We need a lid for the left side of a robot's elbow joint. It hides the joint's output screws and closes a weight-saving pocket, and it sees chips, coolant mist and the odd knock.

Take the elbow axis as origin, x forward, z up the arm, y left from the arm's mid-plane. The joint face is at y 89 and has M3 threads at (x, z) = (56, 12), (−5, 57), (−56, 12), (48, −42), (−61, −42), (33, −89) and (−62, −89). The arm's outline there is a 63 mm radius round the axis, narrowing to x −68 to 35 at a ledge at z −108. Below that ledge the arm's side stands at about y 94, and the two should look like one surface.

Eight low screw heads, 13 mm across on a 42 mm circle, reach y 93. The pocket spans x −56 to 24 and z −99 to −59, and opens into the arm's hollow, where the cables run. Quantity: 400 a year.

The lid continues a curved arm, so I cast it to that shape and paint it to match. Sand casting in A356 needs only a simple pattern for 400 a year. The joint face, notches and holes are milled.

At the elbow axis the skin stands at y 99, so the lid is 10 mm thick there. A round recess, about 102 mm across and 6 mm deep, takes the screw heads with 2 mm to spare and leaves 4 mm of wall. Outside the recess the lid stays solid; it is too thin there to gain much from coring. That flat underside also closes the pocket. It is bedded on liquid sealant all round, as bare metal faces would let coolant mist through to the cables.

The M3 heads sit 4.5 mm above the joint face in notches 6 mm wide, which run out through the edge. The outer edge is rounded by about 8 mm. A 0.5 mm seam at the ledge keeps paint and casting tolerance from holding the lid off its face.

The model, in CadQuery:

```python
"""Left arm cover. Here z is counted from the arm's lower joint, so the elbow axis lies at z = UPPER_ARM."""

import math
import cadquery as cq

UPPER_ARM = 455
DRAFT = 0.03  # slope of cast walls
SEAM = 0.5  # gap beside a cover
CLEARANCE = {2.5: 2.9, 3: 3.4, 4: 4.5, 5: 5.5, 6: 6.6, 8: 9, 10: 11}
ARM_BARREL_R = 83
ARM_EDGE = 8
ARM_OUTLINE = [(0, 0, ARM_BARREL_R - 0.5), (322, 208, -300), (522, 224, -500), (0, UPPER_ARM, 65.5), (530, 330, 601), (-268, 95, -200)]
ARM_WIDTHS = [(-100, 56), (0, 56), (100, 56), (150, 56), (175, 57), (207, 60), (245, 67), (280, 77), (305, 84), (327, 90), (363, 97), (400, 99), (455, 99), (540, 99)]
ARM_COVER_Y = 89
ARM_COVER_Z = 347
ARM_SCREWS, ARM_SCREW_Y = [(56, 467), (-5, 512), (-56, 467), (48, 413), (-61, 413), (33, 366), (-62, 366)], 93.5
ARM_COVER_ROOM = (100, 95)
FAR = 600


def outline(circles, y, inset=0.0):
    """Circles (x, z, r) joined by their tangents, anticlockwise; a negative radius is a hollow."""
    rounds, lines = [(u, v, r - inset) for u, v, r in circles], []
    for (ua, va, ra), (ub, vb, rb) in zip(rounds, rounds[1:] + rounds[:1]):
        angle = math.atan2(vb - va, ub - ua) - math.acos((ra - rb) / math.hypot(ub - ua, vb - va))
        nu, nv = math.cos(angle), math.sin(angle)
        lines.append(((ua + nu * ra, va + nv * ra), (ub + nu * rb, vb + nv * rb)))
    wire = cq.Workplane("XZ", origin=(0, y, 0)).moveTo(*lines[0][0])
    for (_, b), (c, _) in zip(lines, lines[1:] + lines[:1]):
        wire = wire.lineTo(*b).tangentArcPoint(c, relative=False)
    return wire.close().val()


def arm_body():
    """The half of the arm on the cover's side."""
    (low, narrow), (high, wide) = ARM_WIDTHS[0], ARM_WIDTHS[-1]
    walls = cq.Solid.makeLoft([outline(ARM_OUTLINE, 0), outline(ARM_OUTLINE, 110, DRAFT * 110)], True)
    return (
        cq.Workplane("YZ", origin=(-150, 0, 0))
        .spline([(w, z) for z, w in ARM_WIDTHS])
        .lineTo(-10, high)
        .lineTo(-10, low)
        .lineTo(narrow, low)
        .close()
        .extrude(300)
        .intersect(cq.Workplane(obj=walls))
        .edges()
        .filter(lambda e: e.BoundingBox().ymin > 40)
        .fillet(ARM_EDGE)
    )


def beyond(split, start):
    """What lies outside a cover's joint face and past its drafted end."""
    return (
        cq.Workplane("YZ")
        .polyline([(split, start), (FAR, start + DRAFT * (FAR - split)), (FAR, FAR), (split, FAR)])
        .close()
        .extrude(FAR, both=True)
    )


def arm_cover_room():
    d, ceiling = ARM_COVER_ROOM
    r, length = (d + 4) / 2, ceiling - ARM_COVER_Y + 4
    return cq.Workplane(
        obj=cq.Solid.makeCone(r, r - 0.2 * length, length, cq.Vector(0, ARM_COVER_Y - 4, UPPER_ARM), cq.Vector(0, 1, 0))
    )


def screw_notches(width, height, length):
    """Open slots round screw heads; the top one runs out upward, the others sideways."""
    sideways = [(x + math.copysign(length / 2, x), z) for x, z in ARM_SCREWS if z <= UPPER_ARM + 50]
    upward = [(x, z + length / 2) for x, z in ARM_SCREWS if z > UPPER_ARM + 50]
    floor = cq.Workplane("XZ", origin=(0, ARM_SCREW_Y, 0))
    return (
        floor.pushPoints(sideways).slot2D(length + width, width).extrude(-height),
        cq.Workplane("XZ", origin=(0, ARM_SCREW_Y, 0)).pushPoints(upward).slot2D(length + width, width, 90).extrude(-height),
    )


sideways, upward = screw_notches(6, 7, 8)
screw_holes = (
    cq.Workplane("XZ", origin=(0, ARM_COVER_Y - 1, 0))
    .pushPoints(ARM_SCREWS)
    .circle(CLEARANCE[3] / 2)
    .extrude(-(ARM_SCREW_Y - ARM_COVER_Y + 3))
)

cover = (
    arm_body()
    .intersect(beyond(ARM_COVER_Y, ARM_COVER_Z + SEAM))
    .cut(arm_cover_room())
    .cut(sideways)
    .cut(upward)
    .cut(screw_holes)
)

result = cover
```
